Every control surface on the glider needs a lever for its pushrod, and one design should serve all six: 72,000 a year.

Datum: centre of the lever's foot, on the foam surface; x aft, z away from the foam. The foam offers a flat 14 mm square. The hinge line runs across at x −13, inside the foam: 5.2 mm deep on flaps and ailerons, 2.7 mm on elevator and rudder.

The rod's pin must stand straight over the hinge line. It should be 18.5 mm from it on the wing and 20 mm on the tail. Owners also like a shorter setting for more throw. The pin is 1.8 mm thick and crosses a fork with 2.4 mm between its legs; the rod comes from ahead. A rubber keeper round the fork is 7 mm across. On the rudder the rod passes the tail boom, whose side stands at z 10.3 from x −21.8 forward.

A plate on the far side of the foam has four posts on a 7.5 mm square, with pilots for 2.2 mm tapping screws.

A stalled servo pushes or pulls with 10.7 N. Sun, damp and grass are normal.

Taking the hinge's depth from the wanted levers puts the pin at 18.5 − 5.2 = 13.3 mm above the foot on the wing, and at 20 − 2.7 = 17.3 mm on the tail. I make both eyes, and a third at 9.3 mm for more throw. All are 2 mm across and stand at x −13, so the blade leans forward over the hinge.

On the rudder only the top eye serves. At 9.3 mm the rod would run into the boom, and at 13.3 mm the keeper would reach down to 13.3 − 3.5 = 9.8 mm, 0.5 mm into the boom's side. Another eye can't help: it would have to stand at 10.3 + 3.5 = 13.8 mm or higher, and the 2 mm of nylon between the two upper eyes is no more than its own width. So the rudder has no shorter setting, and the owner's manual must say that its rod stays in the top eye.

Only a slimmer boom would change that. With the rudder 30° over, a pin in the 13.3 mm eye also sinks by 16 × (1 − cos 30°) = 2.1 mm, so the boom's side would have to give way by 0.5 + 2.1 = 2.6 mm, or 3 mm with some air. The lead engineer must choose between that and a rudder with one setting. I would keep the boom.

Nylon (PA6) suits a pin that rubs in its eye, and injection moulding suits 72,000 a year. The blade is 2.4 mm thick at its foot and thins by 1.5° a side. At the lowest eye it is 2.0 mm, so it moves freely in the fork. At its foot it is 12.5 mm long, and 10.7 N × 15.8 mm gives less than 3 MPa.

The foot is 13 mm square and 1.5 mm thick, with four 2.4 mm holes over the posts. The mould's parting climbs under the leaning blade, and one slide forms all three eyes.

The part in CadQuery (millimetres):

```python
"""Horn. Stands on z = 0; its holes lie over the hinge line."""

import math
import cadquery as cq

SCREW_CLEAR = 2.4
HORN_BACK, HORN_BASE, HORN_PLATE, HORN_SCREWS, HORN_BLADE = 13, 13, 1.5, 7.5, 2.4
HORN_HOLES, HORN_HOLE, HORN_TAPER = (9.3, 13.3, 17.3), 2, 1.5


def horn_eyes():
    return (
        cq.Workplane("XZ")
        .pushPoints([(-HORN_BACK, z) for z in HORN_HOLES])
        .circle(HORN_HOLE / 2)
        .extrude(HORN_BLADE, both=True)
    )


def horn_blade():
    """Its outline in x and z; the last three corners are the overhang's underside."""
    top, front = HORN_HOLES[-1] + 2.4, -HORN_BACK - 2.4
    outline = [
        (HORN_BASE / 2 - 0.5, HORN_PLATE),
        (-HORN_BACK + 2, top),
        (front + 1.2, top),
        (front + 0.2, top - 1.5),
        (front, HORN_HOLES[0] - 2),
        (-HORN_BASE / 2 - 2, 3.5),
        (-HORN_BASE / 2, HORN_PLATE),
    ]
    foot = HORN_BLADE / 2
    tip = foot - (top - HORN_PLATE) * math.tan(math.radians(HORN_TAPER))
    flanks = (
        cq.Workplane("YZ")
        .polyline([(-foot, HORN_PLATE), (foot, HORN_PLATE), (tip, top), (-tip, top)])
        .close()
        .extrude(2 * HORN_BACK, both=True)
    )
    return cq.Workplane("XZ").polyline(outline).close().extrude(HORN_BLADE, both=True).intersect(flanks)


horn = (
    cq.Workplane("XY")
    .box(HORN_BASE, HORN_BASE, HORN_PLATE, centered=(True, True, False))
    .edges("|Z")
    .fillet(1.5)
    .faces(">Z")
    .workplane(origin=(0, 0, HORN_PLATE))
    .rarray(HORN_SCREWS, HORN_SCREWS, 2, 2)
    .hole(SCREW_CLEAR)
    .union(horn_blade())
    .cut(horn_eyes())
)

result = horn
```
